This long hollow shaft carries the wrist-tilt drive through a robot's forearm, from a gear behind the elbow to the wrist. A second shaft, 17 mm across, turns inside it.

Positions from its rear end:
- 0 to 28 mm: driving gear, bore 34.96 mm, with a 4 × 4 × 10 mm key.
- 28 to 38 mm: ball bearing, 35 mm bore.
- 47 to 54 mm: oil seal lip, 35 mm. The tube goes in from the rear, front end first, through bearing and seal.
- Inside, 1 to 7 mm: a seal 26 mm outside, pressed in.
- Inside, 581 to 591 mm: a plastic guide ring 25 mm outside, fixed on the inner shaft. It goes in from the front, through the tube's spline.
- 631 to 651 mm: the wrist's external spline, 54 teeth of module 0.5, 28 mm across. The wrist is pushed on from the front, where nobody can see the teeth.
- Nothing may extend beyond 660 mm.

Torque is 40 N m at peak, in both directions, at up to 330 rpm. Twist shows as error at the tool. 1,500 a year.

Gear, bearing and seal all want 35 mm, so the outside is one plain diameter, ground from end to end but for a short taper at the front. The bore is 26 mm throughout but for a groove behind the spline. That seats the inner seal, leaves 4.5 mm round the inner shaft and 0.5 mm round its guide ring, and is the inner diameter that the spline needs.

A wall of 4.5 mm under 40 N m sees only about 7 MPa, so strength is not the issue. Over some 630 mm the tube twists 0.18°. Plain C45 is as stiff as any alloy steel, so I turn it from that.

The internal spline is cut 25 mm deep in the front end and covers the whole 20 mm of the wrist's teeth. A cone 2.5 mm deep at the mouth centres the wrist before the teeth meet. It is 31 mm wide, so the wrist's teeth may arrive up to 1.5 mm off centre. The tube is 654 mm long.

The spline is shaped, and its cutter needs room to run out. In a plain bore the tooth gaps end against 1.1 mm of solid wall. So there is a groove behind the teeth, 29 mm across and 4 mm wide, from 625 to 629 mm. That leaves 3 mm of wall, which sees about 9 MPa.

The front end also has to open the outer seal. A 0.5 mm chamfer starts at 34 mm across, and a 35 mm lip should be led on from about 32 mm, or it may fold or tear. So the outside tapers to 32 mm over the last 4 mm, smooth and free of burrs. That is why the cone inside is no deeper: at 3 mm it would take the wrist 2 mm off centre, but its mouth would be 32 mm wide too and leave a knife edge. At 2.5 mm a rim of 0.5 mm remains.

The keyway goes 2.5 mm deep and leaves 2 mm of wall, the thinnest place that carries torque. It lies under the gear's press fit, which supports the tube there and shares the torque.

The model, in CadQuery:

```python
"""Drive tube, along z. Its rear end, from which the brief counts, lies at z = -76."""

import math
import cadquery as cq


def polar(radius, angle):
    return radius * math.cos(math.radians(angle)), radius * math.sin(math.radians(angle))


SPLINE_PLAY = 0.005
LEAD_IN = 0.5
SPLINE_5 = (0.5, 54)  # module, teeth
KEY_4 = (4, 10, 2.5)  # width, length, sink
DRIVE_TUBE = (-76, 578, 35, 26)  # start, end, outer and inner diameter
TUBE_SOCKET = (SPLINE_5, 26, 25, 2.5)
RUN_OUT = (29, 4)  # the groove behind the spline, where its cutter runs out: diameter, width
DRIVE_TUBE_NOSE = (4, 1.5)  # the taper that leads the outer seal's lip on: length, rise
DRIVE_TUBE_KEY = (KEY_4, 35, -70)


def half_tooth(module, teeth, radius):
    """Half the angle that a 20 degree involute tooth spans at a radius."""
    pitch, pressure = module * teeth / 2, math.radians(20)
    here = math.acos(min(1, pitch * math.cos(pressure) / radius))
    thick = module * math.pi / 2 + SPLINE_PLAY
    return math.degrees(thick / 2 / pitch + math.tan(pressure) - pressure - math.tan(here) + here)


def spline_socket(spline, start, length):
    """The cutter of a splined socket along z; each flank is an arc."""
    module, teeth = spline
    tip_diameter = module * (teeth + 2)
    root, tip = (tip_diameter - 4.5 * module) / 2, tip_diameter / 2 + 0.1
    radii = [root, (root + tip) / 2, tip]
    profile = cq.Workplane("XY", origin=(0, 0, start))
    for k in range(teeth):
        rise, fall = ([polar(r, 360 * k / teeth + s * half_tooth(module, teeth, r)) for r in radii] for s in (-1, 1))
        profile = profile.lineTo(*rise[0]) if k else profile.moveTo(*rise[0])
        profile = (
            profile.threePointArc(rise[1], rise[2])
            .lineTo(*fall[2])
            .threePointArc(fall[1], fall[0])
        )
    return profile.close().extrude(length)


def spin(corners):
    """Revolves a section of (radius, z) about the z axis."""
    return cq.Workplane("XZ").polyline(corners).close().revolve(360, (0, 0), (0, 1))


def key_seat(key, diameter, z):
    """The cutter of a keyway in a shaft, on +x."""
    width, length, sink = key
    floor = diameter / 2 - sink
    return (
        cq.Workplane("YZ", origin=(floor, 0, z))
        .rect(width, length)
        .extrude(diameter - floor)
        .edges("|X")
        .fillet(width / 2 - 0.01)
    )


start, end, outside, inside = DRIVE_TUBE
spline, hole, depth, cone = TUBE_SOCKET
groove, wide = RUN_OUT
nose_length, nose_rise = DRIVE_TUBE_NOSE
outer, inner = outside / 2, inside / 2

tube = spin([
    (outer - LEAD_IN, start),
    (outer, start + LEAD_IN),
    (outer, end - nose_length),
    (outer - nose_rise, end),
    (inner + LEAD_IN, end),
    (inner, end - LEAD_IN),
    (inner, start + LEAD_IN),
    (inner + LEAD_IN, start),
])

result = (
    tube
    .cut(key_seat(*DRIVE_TUBE_KEY))
    .cut(cq.Workplane("XY", origin=(0, 0, end - depth - wide)).circle(groove / 2).extrude(wide))
    .cut(spline_socket(spline, end - depth - wide / 2, depth + wide / 2))  # the cut ends inside the groove
    .cut(spin([(0, end - cone), (hole / 2, end - cone), (hole / 2 + cone, end), (0, end)]))
)
```
